- Closes the rear of a slide's body, holds the screw's thrust bearing and carries the motor adapter.
- Datum: screw axis and the body's rear face; y rearward, z up.
- Body: 40 wide, z -22 to 26, bore 33.6; M3 threads on 24 x 34; 3 mm dowel at x 16, z 13.
- Bearing 22 x 11, y -9 to 2. In front of it a retainer, M24 x 1, to y -16.5, then a rubber buffer 27 x 3.
- Behind it a 16 mm locknut to y 8.5, with a set screw at y 5.7 that needs a key from outside.
- Adapter face y 10: 28 mm register, 2 deep, four M3 on 33 x 14.
- Switch leads pass both sides at z 21.5; clamps at z -14.
- 39 cm³ of air enters the bore on each outward stroke and leaves on the return, through an M5 vent filter.
- Retracted, the slide's table covers the cap: underside at z 27, with a channel along its middle, 33 wide, up to z 39 and open to the rear. In the channel a 15 mm wide guide rail reaches down to z 33. The vent filter, 4 mm high, ends at z 30, inside the channel and 3 mm below the rail.
- Thrust 120 N both ways, 0.5 kN at stall. 1,000 a year.

Bearing seat and spigot must share one axis, so both are cut in one set-up, from 6061-T6. The motor face and outline follow in a second. The spigot is 33.55 mm across and 18 mm long: it takes most of the bearing inside the body, and the flange behind need be only 10 mm thick.

The bearing's outer ring lies against a shoulder where the 22 mm seat meets the 19 mm locknut room. The retainer's thread and a 1.5 mm recess for the buffer lie in front. A 3.5 mm hole from below reaches the locknut's set screw.

For the air, the spigot has a flat on top, 15 mm above the axis, and a 2.5 mm hole in the flange leads from there to the vent's M5 port. Notches 4 mm deep in the sides let the leads and clamps through. The lower edge ends 0.5 mm above the body's base, so the cap never lifts the body off its mounting plate. Anodised, with seats masked.

CAD program (FreeCAD, mm):

```python
"""Rear cap. Origin: on the axis, in the face that lies on the housing."""

import math
import FreeCAD as App
import Part
from FreeCAD import Vector

AXIS_HEIGHT = 22
EDGE = 0.5
BREAK = 0.3
M3 = (3, 0.5)
M5 = (5, 0.8)
FINE = 1  # pitch of the retainer's thread, M24
M3_CLEAR, M3_HEAD_ROOM = 3.4, 6.5  # ISO 273 and DIN 974
M3_TAP_DEPTH, M3_DRILL_DEPTH = 7, 8.5
REAM_STOCK, REAM_RUN_OUT = 0.2, 0.5
DRILL_POINT = 140
HOUSING_Y, HOUSING_L, HOUSING_W, HOUSING_H = 20, 220, 40, 48
HOUSING_TOP_Z = HOUSING_H - AXIS_HEIGHT
BORE_D = 33.6  # H8, the housing's bore, in which the spigot sits
SWITCH_Z = 21.5
CLAMP_Z = -14
CAP_SCREW_PITCH = (24, 34)
DOWEL_D = 3
DOWEL_AT = (16, 13)
REAR_Y, REAR_T, REAR_R = HOUSING_Y + HOUSING_L, 10, 1
REAR_H = HOUSING_H - 0.5  # it ends just above the feet
NOTCH_DEPTH, NOTCHES = 4, [(SWITCH_Z, 5, 2.4), (CLAMP_Z, 6.2, 1.8)]  # height, width and corner radius
SPIGOT_D, SPIGOT_L = BORE_D - 0.05, 18
PILOT_D, PILOT_H, ADAPTER_PITCH = 28, 2, (33, 14)  # for the adapter of the maker's motor kits: h7 spigot and four M3
NUT_ROOM_D, CAP_SCREW_SINK, ACCESS_D = 19, 3.4, 3.5
AIR_FLAT_Z, AIR_D, AIR_Z = 15, 2.5, 16.5  # air way from the bore to the vent
VENT_TAP_DEPTH, VENT_DRILL_DEPTH = 5.5, 10
DOWEL_SLIP_D, DOWEL_SLIP_DEPTH = DOWEL_D + 0.03, 4.5
BEARING_D = 22
BEARING_W = 11
RETAINER_THREAD = 24
RETAINER_L = 7.5
RETAINER_TAP_DEPTH = 7.5
LOCKNUT_SCREW_AT = 3.7
BUFFER_D, BUFFER_T, BUFFER_SINK = 27, 3, 1.5
REAR_BUFFER_Y = REAR_Y - SPIGOT_L + BUFFER_SINK - BUFFER_T
RETAINER_Y = REAR_BUFFER_Y + BUFFER_T
BEARING_Y = RETAINER_Y + RETAINER_L
LOCKNUT_Y = BEARING_Y + BEARING_W


def grid(pitch, centre=(0, 0)):
    """The four corners of a hole pattern."""
    return [(centre[0] + i * pitch[0] / 2, centre[1] + j * pitch[1] / 2) for i, j in ((-1, -1), (1, -1), (1, 1), (-1, 1))]


def core(thread):
    """Tap drill of a thread."""
    return round(thread[0] - thread[1], 2)


CAP_SCREWS = grid(CAP_SCREW_PITCH)


def round_piece(*corners):
    """A piece revolved about z from the (diameter, z) corners of its half section."""
    points = [Vector(d / 2, 0, z) for d, z in corners]
    half_section = Part.Face(Part.makePolygon(points + [points[0]]))
    return half_section.revolve(Vector(0, 0, 0), Vector(0, 0, 1), 360)


def blind_hole(d, depth, mouth_d=0, mouth_depth=0, point=DRILL_POINT, lead_in=0):
    """A drilled hole from z = 0 down, with its point; its mouth may be tapped or reamed to mouth_d."""
    mouth = [(mouth_d, -lead_in), (mouth_d, -mouth_depth), (d, -mouth_depth)] if mouth_d else [(d, 0)]
    if lead_in:
        mouth = [(mouth_d + 2 * lead_in, 0)] + mouth
    return round_piece((0, 0), *mouth, (d, -depth), (0, -depth - d / 2 / math.tan(math.radians(point / 2))))


def tapped_m3():
    return blind_hole(core(M3), M3_DRILL_DEPTH, M3[0], M3_TAP_DEPTH)


def reamed_hole(d, depth, lead_in=0):
    return blind_hole(round(d, 1) - REAM_STOCK, depth + REAM_RUN_OUT, d, depth, lead_in=lead_in)


def facing_front(y):
    """A plane across the axis that looks toward -y; its x and y are the product's x and z."""
    return App.Placement(Vector(0, y, 0), App.Rotation(Vector(1, 0, 0), 90))


def facing_rear(y):
    """A plane across the axis that looks toward +y; its x and y are the product's x and -z."""
    return App.Placement(Vector(0, y, 0), App.Rotation(Vector(1, 0, 0), -90))


def placed(shape, plane, points=((0, 0),)):
    """Copies of a shape at points of a plane."""
    return [shape.transformed((plane * App.Placement(Vector(x, y, 0), App.Rotation())).toMatrix()) for x, y in points]


def rounded_block(x, z, width, height, radius):
    """A block as thick as the cap's plate, centred on x and z, with rounded corners."""
    block = Part.makeBox(width, REAR_T, height, Vector(x - width / 2, 0, z - height / 2))
    return block.makeFillet(radius, [e for e in block.Edges if e.BoundBox.YLength > REAR_T / 2])


side = HOUSING_W / 2
plate = rounded_block(0, HOUSING_TOP_Z - REAR_H / 2, HOUSING_W, REAR_H, REAR_R)
plate = plate.cut([rounded_block(x, z, 2 * NOTCH_DEPTH, width, radius) for z, width, radius in NOTCHES for x in (-side, side)])

# Spigot in the housing, with a flat for the air, and the motor adapter's pilot
flat_x = math.sqrt((SPIGOT_D / 2) ** 2 - AIR_FLAT_Z**2)
flat_start, flat_end = Vector(-flat_x, 0, AIR_FLAT_Z), Vector(flat_x, 0, AIR_FLAT_Z)
arc = Part.Arc(flat_start, Vector(0, 0, -SPIGOT_D / 2), flat_end).toShape()
flat = Part.LineSegment(flat_end, flat_start).toShape()
spigot = Part.Face(Part.Wire([arc, flat])).extrude(Vector(0, -SPIGOT_L, 0))
pilot = Part.makeCylinder(PILOT_D / 2, PILOT_H, Vector(0, REAR_T, 0), Vector(0, 1, 0))
cap = plate.fuse([spigot, pilot]).removeSplitter()
ends = (-SPIGOT_L, REAR_T + PILOT_H)
cap = cap.makeChamfer(EDGE, [e for e in cap.Edges if any(abs(e.CenterOfMass.y - y) < 0.01 for y in ends)])

# Buffer recess and retainer thread, with one cone as the lead-in of both; bearing seat; room for the locknut
lead_in_d = BUFFER_D + 2 * BREAK
seat = SPIGOT_L + BEARING_Y - REAR_Y
length = SPIGOT_L + REAR_T + PILOT_H
bore = round_piece(
    (0, 0),
    (lead_in_d, 0),
    (BUFFER_D, -BREAK),
    (BUFFER_D, -BUFFER_SINK),
    (lead_in_d - 2 * BUFFER_SINK, -BUFFER_SINK),
    (RETAINER_THREAD, -(lead_in_d - RETAINER_THREAD) / 2),
    (RETAINER_THREAD, -RETAINER_TAP_DEPTH),
    (RETAINER_THREAD - FINE, -RETAINER_TAP_DEPTH),
    (RETAINER_THREAD - FINE, -seat),
    (BEARING_D + 2 * BREAK, -seat),
    (BEARING_D, -seat - BREAK),
    (BEARING_D, -seat - BEARING_W),
    (NUT_ROOM_D, -seat - BEARING_W),
    (NUT_ROOM_D, -length - 1),
    (0, -length - 1),
)
holes = placed(bore, facing_front(-SPIGOT_L))
cap_screw_hole = round_piece(
    (0, 0),
    (M3_HEAD_ROOM, 0),
    (M3_HEAD_ROOM, -CAP_SCREW_SINK),
    (M3_CLEAR, -CAP_SCREW_SINK),
    (M3_CLEAR, -REAR_T),
    (0, -REAR_T),
)
holes += placed(cap_screw_hole, facing_rear(REAR_T), CAP_SCREWS)
holes += placed(tapped_m3(), facing_rear(REAR_T), grid(ADAPTER_PITCH))
holes += placed(reamed_hole(DOWEL_SLIP_D, DOWEL_SLIP_DEPTH, BREAK), facing_front(0), [DOWEL_AT])
holes += placed(blind_hole(AIR_D, REAR_T / 2), facing_front(0), [(0, AIR_Z)])

# Vent port on top; from below, the key reaches the locknut's set screw
vent = blind_hole(core(M5), VENT_DRILL_DEPTH, M5[0], VENT_TAP_DEPTH, 118)
holes.append(vent.translated(Vector(0, REAR_T / 2, HOUSING_TOP_Z)))
access_y = LOCKNUT_Y + LOCKNUT_SCREW_AT - REAR_Y
holes.append(Part.makeCylinder(ACCESS_D / 2, AXIS_HEIGHT, Vector(0, access_y, -AXIS_HEIGHT)))

for hole in holes:
    cap = cap.cut(hole)

result = cap.removeSplitter()
Part.show(result)
```
